When this small quadcopter lands, it comes down on its belly plate. A soft pad under the plate should keep its middle off uneven ground.

- The plate's underside is 2 mm above the floor. It stands there on four screw heads, 25.5 mm from the centre on the two main axes.
- Four countersunk screws, in countersinks 3.4 mm across, lie on the same axes at 18 mm and must stay reachable.
- The plate has four triangular windows for cooling air. Between them run spokes 2 mm wide along the axes. On the diagonals the solid band begins 12.4 mm from the centre and ends at 16.5 mm.
- The middle of the windows should stay open.
- Mass counts, and the pad is replaced when worn.
- 1,500 a year.

A light wearing part with a flat shape suits foam with an adhesive back, die cut from sheet.

It is 2 mm thick, the same as the screw heads, so foam and heads meet a flat floor together and the aircraft doesn't rock on the foam.

The outline is a 26 mm square turned 45°, so its corners point along the spokes, where there is metal to stick to. Rounded to 6 mm, they end 15.9 mm from the centre and leave 0.4 mm to the countersinks. A 19 mm hole keeps the middle open for air.

The bond is the weak point. On the diagonals the pad reaches 13 mm and overlaps the solid band by only 0.6 mm, so most of the hold is at the corners and on the spokes. A peel test has to show whether that is enough.

The model, in build123d:

```python
"""Belly pad."""

from build123d import *

M2_HEAD_H = 2.0
BOTTOM_Z = M2_HEAD_H
FOAM_W, FOAM_BORE = 26.0, 19.0

with BuildPart() as pad:
    with BuildSketch():
        RectangleRounded(FOAM_W, FOAM_W, 6, rotation=45)
        Circle(FOAM_BORE / 2, mode=Mode.SUBTRACT)
    extrude(amount=BOTTOM_Z)

result = pad.part
```
